This is the large wheel of the first reduction in an electric axle; we need 100 a year.

The motor's pinion has 31 spur teeth of module 1.25, a 20 degree pressure angle and a face 18 mm wide, at 70 mm between centres. Your wheel sits on a 20 mm shaft with a seat for a 6 mm key, 22 long. It is clamped endways between a shaft collar of 28 mm diameter and a ring 26 mm further along; the pinion's face covers the stretch from about 9 to 27 mm from the collar. A differential case of 80 mm diameter turns 95 mm from the shaft's axis, so the wheel's outer radius may not pass 54 mm.

The motor gives 10 N m for good and 20 at peak, in both directions, and turns at up to 3,300 rpm. The case holds fluid grease for life.

At 70 mm between centres and module 1.25, the two wheels share 112 teeth, so this one has 81 and the ratio is 2.6. Its tip radius is 51.9 mm, which leaves 3 mm to the differential case.

The peak tooth force is 20 N m / 19.4 mm = 1,030 N. On a face of 16 mm that bends the teeth with about 1,030 / (16 x 1.25 x 0.44) = 117 MPa. The face is 2 mm narrower than the pinion's, so it stays fully in mesh if the shafts float a little.

It is turned and hobbed from 16MnCr5, then case-hardened for wear, as the grease is never changed. The bore is ground afterwards, to put right what hardening moves.

The shaft must take 52 N m through the key, which needs more length than the teeth do. So a 36 mm hub extends the bore to 26 mm, and also fills the space between collar and ring. The bore has 0.5 mm chamfers at both ends.

The model, in CadQuery:

```python
"""Lay gear. z = 0 is its toothed end, which meets the ring; the hub's end, at z = 26, meets the shaft's collar."""

from math import acos, cos, degrees, pi, radians, sin, tan
import cadquery as cq

STAGE_1 = (1.25, 31, 81)
STAGE_1_X = (-28, -12)
LAY_HUB_D = 36
LAY_HUB_END = -2
BACKLASH = 0.12


def polar(r, angle):
    return r * cos(radians(angle)), r * sin(radians(angle))


def teeth(module, count):
    """The outline of an involute spur gear, 20 degrees, with a tooth on +x."""
    pitch_r = module * count / 2
    base, tip, root = pitch_r * cos(radians(20)), pitch_r + module, pitch_r - 1.25 * module
    involute = lambda r: tan(acos(base / r)) - acos(base / r)
    half = lambda r: degrees((pi * module / 2 - BACKLASH) / (2 * pitch_r) + involute(pitch_r) - involute(max(r, base)))
    start = max(base, root)
    outline = cq.Workplane("XY").moveTo(*polar(start, -half(start)))
    for k in range(count):
        mid = 360 * k / count
        flank = lambda side: [polar(r, mid + side * half(r)) for r in (start, (start + tip) / 2, tip)]
        rise, fall = flank(-1), flank(1)[::-1]
        if k:
            outline = outline.lineTo(*rise[0])
        outline = outline.threePointArc(*rise[1:]).lineTo(*fall[0]).threePointArc(*fall[1:])
    return outline.close()


def keyway(bore, width, depth, length):
    """DIN 6885 keyway through a hub, on +x."""
    return cq.Workplane("XY").box(bore / 2 + depth, width, length, centered=(False, True, False))


def gear(module, count, width, bore, hub_d, length):
    hub = cq.Workplane("XY").circle(hub_d / 2).extrude(length)
    hole = (
        cq.Workplane("XZ")
        .polyline([(0, 0), (bore / 2 + 0.5, 0), (bore / 2, 0.5), (bore / 2, length - 0.5), (bore / 2 + 0.5, length), (0, length)])
        .close()
        .revolve(360, (0, 0, 0), (0, 1, 0))
    )
    return teeth(module, count).extrude(width).union(hub).cut(hole)


def make_lay_gear():
    length = LAY_HUB_END - STAGE_1_X[0]
    wheel = gear(STAGE_1[0], STAGE_1[2], STAGE_1_X[1] - STAGE_1_X[0], 20, LAY_HUB_D, length)
    return wheel.cut(keyway(20, 6, 2.8, length))


result = make_lay_gear()
```
